The battery hatch on top of a drone's nose needs a seat that seals and takes its screws. Datum: centre line at the fuselage's side seam, y aft, z up.

- The upper skin is 1.2 mm thick; its outside half width / height is 79/79 mm at y = -340 and 103/95 at -200.
- Its opening runs from y = -348 to -123, 148 mm wide, with 22 mm corners.
- The hatch is 1.4 mm thick and lies flush. Under its edge goes foam tape 4 mm wide, squeezed to 1.4 mm.
- Vertical M3 x 16 thumb screws stand at x = ±36, y = -338 and x = ±53, y = -133. Round each, an 8 mm boss of the hatch reaches from 2 mm above the outer skin to 6 mm below it, and carries a 0.8 mm sealing washer under the screw's head.
- Batteries pass through an area 133 mm wide from y = -328 to -142.
- Suction lifts the hatch with up to 15 N.
- Opened by hand on every flight; 120 a year.

The seat has to follow a doubly curved skin and hold four nuts, so I print it in tough resin as one piece.

A band 12 mm wide follows the opening. Its outer 6 mm is bonded under the skin; its inner 6 mm is a ledge 2.8 mm below the outside, which is the hatch's 1.4 mm plus the squeezed foam's 1.4 mm.

Frequent opening would wear out threads in plastic. Four 13 mm lugs therefore take steel M3 nuts in hexagonal pockets from below. The pockets keep the nuts from turning, but are open underneath and 0.15 mm wider than a nut. The nuts are therefore glued in, with their threads kept clean; loose ones would drop into the battery bay. The lugs lie beyond the batteries' path at both ends. Their 9.2 mm wells give the hatch's bosses 0.6 mm of play all round.

At the front corners the skin is hardly wider than the opening, and the band would run down the steep flanks. I cut it off 32 mm above the seam.

The part in FreeCAD (millimetres):

```python
"""Battery rim. Cut back at its front corners, where the flanks are steep."""

import math
import FreeCAD as App
import Part
from FreeCAD import Vector

BOND = 0.08  # half the glue line between two skins
SLIP = 0.15  # a bonded hole over what goes in it
CLEAR = {2: 2.4, 3: 3.4, 4: 4.5}  # clearance holes by thread
HULL = [  # y, half width, depth under the axis, height over it
    (-456, 0, 0, 0), (-420, 44, 35, 39), (-340, 79, 55, 79), (-200, 103, 73, 95), (0, 110, 95, 95),
    (200, 90, 81, 83), (400, 62, 55, 69), (600, 38, 32, 51), (838, 27, 27, 27)]
HULL_FULLNESS, HULL_DRAFT = 2.9, 1.5
SHELL = 1.2
POD = (-425, 200)  # y of the formed skin's front and rear ends
HATCHES = {  # side, front, rear, width
    "battery": (1, -348, -123, 148), "avionics": (1, -100, 100, 128), "payload": (-1, -104, 110, 176)}
HATCH_SCREWS_AT = {"battery": [(36, -338), (53, -133)], "avionics": [(54, -68), (54, 68)], "payload": [(50, -94), (50, 100)]}  # and mirrored
HATCH_T = 1.4
HATCH_R = 22
LEDGE = 6
HATCH_BOSS = 6
HATCH_LUG = (13, 6)
GASKET = (4, 2)
GASKET_SQUEEZE = 0.6


def peg(d, start, end, on):
    """A cylinder between two heights on the z axis of a placement."""
    cylinder = Part.makeCylinder(d / 2, end - start, Vector(0, 0, start))
    cylinder.Placement = on
    return cylinder


def fair(points):
    curve = Part.BSplineCurve()
    curve.interpolate(Points=points, Parameters=[float(k) for k in range(len(points))])
    return curve.toShape()


HULL_CURVE = Part.BSplineCurve()
HULL_CURVE.interpolate(Points=[Vector(*row[1:]) for row in HULL], Parameters=[math.sqrt(row[0] - HULL[0][0]) for row in HULL])


def hull_point(y, turn, side):
    """A point of the outside: turn runs from 0 on the left flank to pi on the right, over the top (1) or the belly (-1)."""
    half, under, over = HULL_CURVE.value(math.sqrt(y - HULL[0][0]))
    high = over if side > 0 else under
    power = 2 + (HULL_FULLNESS - 2) * math.sin(math.pi / 2 * max(half - HULL[-1][1], 0) / (HULL[4][1] - HULL[-1][1]))
    c, s = math.cos(turn), math.sin(turn)
    size = (abs(c) ** power + abs(s) ** power) ** (1 / power)
    return Vector((half - math.tan(math.radians(HULL_DRAFT)) * high * s / size) * c / size, y, side * high * s / size)


def hull_points(y, side, off, lift=0):
    """Half a section, off from the outside square to the skin."""
    points = []
    for k in range(17):
        turn = math.pi * k / 16
        way = hull_point(y, turn + 1e-4, side) - hull_point(y, turn - 1e-4, side)
        way.normalize()
        out = Vector(way.z, 0, -way.x) * side
        slope = (hull_point(y + 0.1, turn, side) - hull_point(y - 0.1, turn, side)).dot(out) / 0.2
        point = hull_point(y, turn, side) + out * (off * math.hypot(1, slope))
        points.append(Vector(point.x, y, (point.z if 0 < k < 16 else 0) + side * lift))
    return points


def stations(span):
    """Where the sections lie: closer toward the nose."""
    first, last = (math.sqrt(y - HULL[0][0]) for y in span)
    count = max(round((last - first) / 1.2), 3)
    return [HULL[0][0] + (first + (last - first) * k / count) ** 2 for k in range(count + 1)]


def half_hull(span, side, off):
    wires = []
    for y in stations(span):
        a = hull_points(y, side, off, BOND)
        wires.append(Part.Wire([fair(a), Part.makeLine(a[-1], a[0])]))
    return Part.makeLoft(wires, True, False, False, 8)


def half_shell(span, side, outer, inner):
    wires = []
    for y in stations(span):
        a, b = (hull_points(y, side, off, BOND) for off in (outer, inner))
        wires.append(Part.Wire([fair(a), Part.makeLine(a[-1], b[-1]), fair(b), Part.makeLine(b[0], a[0])]))
    return Part.makeLoft(wires, True, False, False, 8)


def skin_height(x, y, side):
    """The height of the outside over (1) or under (-1) that place."""
    return min((hull_point(y, math.pi * k / 800, side) for k in range(401)), key=lambda point: abs(point.x - abs(x))).z


def hatch_outline(name, grow):
    """The outline as a block, from the axis out through the skin."""
    side, front, rear, width = HATCHES[name]
    block = Part.makeBox(width + 2 * grow, rear - front + 2 * grow, 120,
                         Vector(-width / 2 - grow, front - grow, min(0, 120 * side)))
    return block.makeFillet(HATCH_R + grow, [e for e in block.Edges if e.BoundBox.ZLength > 1])


def hatch_screws(name):
    """On the outside of the skin, z outward."""
    side = HATCHES[name][0]
    turn = App.Rotation(Vector(0, 1, 0), 90 - 90 * side)
    return [App.Placement(Vector(s * x, y, skin_height(x, y, side)), turn) for x, y in HATCH_SCREWS_AT[name] for s in (1, -1)]


def hatch_band(name, depths, wide, narrow=None):
    """What lies between two depths under the skin, inside the outline grown by wide and outside that grown by narrow."""
    side = HATCHES[name][0]
    band = half_shell(POD, side, *(-depth for depth in depths)).common(hatch_outline(name, wide))
    if narrow is not None:
        band = band.cut(hatch_outline(name, narrow))
    return band


HATCH_BOSS_D = {1: 8, -1: 9.4}  # raised for a sealing washer on top, sunk for the head in the belly
HATCH_BOSS_PLAY = 1.2
LEDGE_DEPTH = {1: HATCH_T + GASKET[1] - GASKET_SQUEEZE, -1: HATCH_T + 0.1}


def hatch_rim(name):
    """A flange under the shell, and the ledge that a hatch lies on, with pockets for four glued nuts. An upper one is sunk for its gasket."""
    side, screws = HATCHES[name][0], hatch_screws(name)
    flange, ledge, foot = SHELL + 0.1, LEDGE_DEPTH[side], -HATCH_BOSS - HATCH_LUG[1]
    band, rebate = hatch_band(name, (flange, ledge + 1.3), LEDGE, -LEDGE), hatch_band(name, (0, ledge), 0)
    inside = half_hull(POD, side, -ledge - 0.4)
    lugs = [peg(HATCH_LUG[0], foot, 5, at).common(inside) for at in screws]
    rim = band.cut(rebate).multiFuse(lugs)
    rim = rim.cut([peg(HATCH_BOSS_D[side] + HATCH_BOSS_PLAY, -HATCH_BOSS, 8, at) for at in screws])
    rim = rim.cut([peg(CLEAR[3], -20, 0, at) for at in screws])

    r = (5.5 + SLIP) / 2 / math.cos(math.pi / 6)
    corners = [Vector(r * math.cos(math.pi * k / 3), r * math.sin(math.pi * k / 3), foot) for k in range(6)]
    nuts = []
    for at in screws:
        nut = Part.Face(Part.makePolygon(corners + corners[:1])).extrude(Vector(0, 0, 2.4))
        nut.Placement = at
        nuts.append(nut)
    return rim.cut(nuts)


ledge = hatch_rim("battery")
result = ledge.common(Part.makeBox(200, 300, 100, Vector(-100, -400, 32))).removeSplitter()
Part.show(result)
```
